Needed, 60 times a year: a support for the removable sheet-steel hood over the rear tow point of a tracked carrier. It is fixed to the rear face of an upright steel plate, 144 mm wide; measured from that face and the plate's lower edge, the hood's side walls are 110 mm apart inside, its rear wall begins 67 mm back, and each side has two 9 mm holes, 24 and 46 mm back and 33 mm up. The space below the hood's sloping roof reaches 47 mm up, someone may step on the hood's rear edge, 70 mm back, with 1 kN, and the place is wet and muddy.

The hood is screwed on from both sides, so its support needs two side faces and a back. A channel gives all three from one strip of 5 mm S235, laser-cut and folded twice, then welded to the plate.

It is 109.4 mm wide outside. The hood slips over it with 0.3 mm on each side, which the screws close by flexing the sheet slightly.

The legs are 58 mm deep and stop 9 mm before the hood's rear wall. That leaves 7.5 mm of metal behind the rear holes. M8 weld nuts go inside the legs, so the hood is screwed on from outside alone.

The channel is 42 mm high and starts 3 mm above the plate's lower edge, which leaves room for a weld below it. A step of 1 kN at 70 mm gives 70 N m at the plate. Two legs of 5 x 42 mm take that with 24 MPa.

The part in CadQuery (millimetres):

```python
"""Hitch bracket. z = 0 lies on the plate's rear face; x runs upward from the channel's mid-height, 24 above the plate's lower edge."""

import cadquery as cq

SHEET = 3
REAR_Y = 502
HITCH_Z = (205, 320)
HITCH_T = 8
HOOD_W = 116
HOOD_Y = 580
HOOD_Z = (152, 252)
HOOD_SCREWS_Y = (534, 556)
HOOD_SCREW_Z = 238
CHANNEL_T = 5
CLEAR = {3: 3.4, 4: 4.5, 5: 5.5, 6: 6.6, 8: 9, 10: 11, 12: 13.5}

BRACKET_Z, BRACKET_HALF = (HITCH_Z[0] + 3, HOOD_Z[1] - 2), HOOD_W / 2 - SHEET - 0.3

half, deep, mid = BRACKET_HALF, HOOD_Y - REAR_Y - HITCH_T - 12, sum(BRACKET_Z) / 2
width = BRACKET_Z[1] - BRACKET_Z[0]

# The channel, bent with an inner radius of one thickness
inside = (
    cq.Workplane("XY", origin=(0, 0, CHANNEL_T))
    .rect(width, 2 * (half - CHANNEL_T))
    .extrude(deep - CHANNEL_T)
    .edges("|X").edges("<Z").fillet(CHANNEL_T)
)
bracket = (
    cq.Workplane("XY")
    .rect(width, 2 * half)
    .extrude(deep)
    .edges("|X").edges("<Z").fillet(2 * CHANNEL_T)
    .cut(inside)
)

# Hood screws, through both flanges
screws = (
    cq.Workplane("XZ")
    .pushPoints([(HOOD_SCREW_Z - mid, y - REAR_Y - HITCH_T) for y in HOOD_SCREWS_Y])
    .circle(CLEAR[8] / 2)
    .extrude(half + 1, both=True)
)

result = bracket.cut(screws)
```
